A robot's formed acrylic visor weighs about half a kilogram and needs a hold at its left ear that leaves no screw in sight. Measure along the ear axis from the head's middle. An ear disc's flat back stands at 125 mm and is pulled inward by an M5 stud on that axis. The stud screws into the edge of a 12 mm thick bulkhead that ends at 121 mm and lies centred on the visor's parting plane. The visor's inner skin curves around the axis in front of that plane, and a notch of 40 mm radius is cut in it under the ear. The visor must come away when the ear is unscrewed. The part stays hidden and dry; 200 are made a year.

Between ear and bulkhead there are 4 mm, so that is where the visor can be gripped without drilling the acrylic. The lug puts a ring there, 40 mm across and 4 mm thick, with a 5.5 mm hole for the stud. Tightening the ear clamps it, and unscrewing the ear frees the visor.

The rest of the lug is a pad up to 8 mm thick, bonded inside the visor. Its edge follows the inner skin less 0.1 mm for adhesive, which spreads the visor's weight over the curve. The pad begins 7 mm in front of the parting plane, so it passes the bulkhead's face with 1 mm to spare.

The curved edge suits powder printing in PA12: no tool, and tough enough to be clamped again and again.

The model, in build123d:

```python
"""Left visor lug."""

import functools
import math
from build123d import *

WALL = 3.1
DRAFT, RUN_ON = 0.03, 8  # slope at the parting, and how far a half's body runs on past it
BOND = 0.1
EAR_X = 125
EAR_D = 100
HALF_HEAD = [(0, 144, 176, 153, 112), (34, 140, 170, 150, 109), (62, 130, 154, 140, 101), (86, 113, 130, 123, 89), (104, 93, 104, 102, 76), (117, 68, 74, 72, 60), (132, 22, 22, 22, 22)]  # out to the ear: chin, crown, face, nape
HEAD = [(side * x, -chin, crown, -nape, face, 2) for side in (-1, 1) for x, chin, crown, face, nape in (HALF_HEAD[:0:-1] if side < 0 else HALF_HEAD)]
BULKHEAD_T = 12
VISOR_LUG_T = 4
CLEAR = {3: 3.4, 4: 4.5, 5: 5.5, 6: 6.6, 8: 9}


def even(rows, count):
    """Rows at even steps, on smooth curves that pass through the given ones and never overshoot them."""
    steps = [math.hypot(b[0] - a[0], max(abs(v - u) for u, v in zip(a[1:5], b[1:5]))) for a, b in zip(rows, rows[1:])]
    rates = [[(v - u) / h for u, v in zip(a, b)] for a, b, h in zip(rows, rows[1:], steps)]
    slopes = [rates[0], *([2 * p * q / (p + q) if p * q > 0 else 0 for p, q in zip(a, b)] for a, b in zip(rates, rates[1:])), rates[-1]]
    out = []
    for i in range(count):
        s, k = i * sum(steps) / (count - 1), 0
        while k < len(steps) - 1 and s > steps[k]:
            s, k = s - steps[k], k + 1
        t, h = s / steps[k], steps[k]
        out.append([(1 + 2 * t) * (1 - t) ** 2 * a + t * (1 - t) ** 2 * h * p + t * t * (3 - 2 * t) * b + t * t * (t - 1) * h * q for a, b, p, q in zip(rows[k], rows[k + 1], slopes[k], slopes[k + 1])])
    return out


def sculpt(rows, inset=0.0, side=0, count=30, around=24):
    """A smooth solid along Z through the rows, inset square to its skin. side -1 or 1: only that half in Y, widest on Y = 0, with draft, and running on past the parting."""
    grid, last = [], around // 2
    for z, x0, x1, y0, y1, n in even(rows, count):
        x, y = (x0 + x1) / 2, 0 if side else (y0 + y1) / 2
        ways = [(math.cos(a), math.sin(a)) for a in (2 * math.pi * k / around + (math.pi if side <= 0 else 0) for k in range(around))]
        ways = [(c / r, s / r) for c, s in ways for r in [(abs(c) ** n + abs(s) ** n) ** (1 / n)]]
        grid.append([Vector(x + c * (x1 - x0) / 2, y + s * (y1 - y if s > 0 else y - y0), z) for c, s in ways])
    sections = []
    for i, ring in enumerate(grid):
        rise = [b - a for a, b in zip(grid[max(i - 1, 0)], grid[min(i + 1, count - 1)])]
        normals = [(ring[(k + 1) % around] - ring[k - 1]).cross(rise[k]).normalized() for k in range(around)]
        if side:
            normals[0], normals[last] = (Vector(n.X, 0, n.Z).normalized() for n in (normals[0], normals[last]))
        points = [p - n * (inset + abs(side) * DRAFT * 20 * math.tanh(abs(p.Y) / 20)) for p, n in zip(ring, normals)]
        feet = [points[k] + Vector(0, -side * RUN_ON, 0) + normals[k] * DRAFT * RUN_ON for k in (0, last)]
        if i in (0, count - 1):
            level = sum(p.Z for p in points) / around
            points, feet = ([Vector(p.X, p.Y, level) for p in some] for some in (points, feet))
        if side:
            arc = points[: last + 1]
            ways = [(arc[0] - feet[0]).normalized() * (arc[1] - arc[0]).length, (feet[1] - arc[-1]).normalized() * (arc[-1] - arc[-2]).length]
            sections.append(Wire([Edge.make_line(feet[0], arc[0]), Edge.make_spline(arc, ways, parameters=list(range(last + 1)), scale=False), Edge.make_line(arc[-1], feet[1]), Edge.make_line(feet[1], feet[0])]))
        else:
            sections.append(Wire([Edge.make_spline(points, periodic=True, parameters=list(range(around + 1)))]))
    return Solid.make_loft(sections)


@functools.cache
def head(side, inset=0.0):
    """Z runs from ear to ear, -X to the chin, +Y through the visor."""
    return sculpt(HEAD, inset, side, 23)


with BuildPart() as part:
    with BuildSketch(Plane.XY.offset(EAR_X)):
        Circle(EAR_D / 2)
        with Locations((0, BULKHEAD_T / 2 + 1)):
            Rectangle(EAR_D, EAR_D, align=(Align.CENTER, Align.MIN), mode=Mode.INTERSECT)
    extrude(amount=-2 * VISOR_LUG_T)
    add(head(1, WALL + BOND), mode=Mode.INTERSECT)
    with BuildSketch(Plane.XY.offset(EAR_X)):
        Circle(20)
        Circle(CLEAR[5] / 2, mode=Mode.SUBTRACT)
    extrude(amount=-VISOR_LUG_T)

result = part.part
```
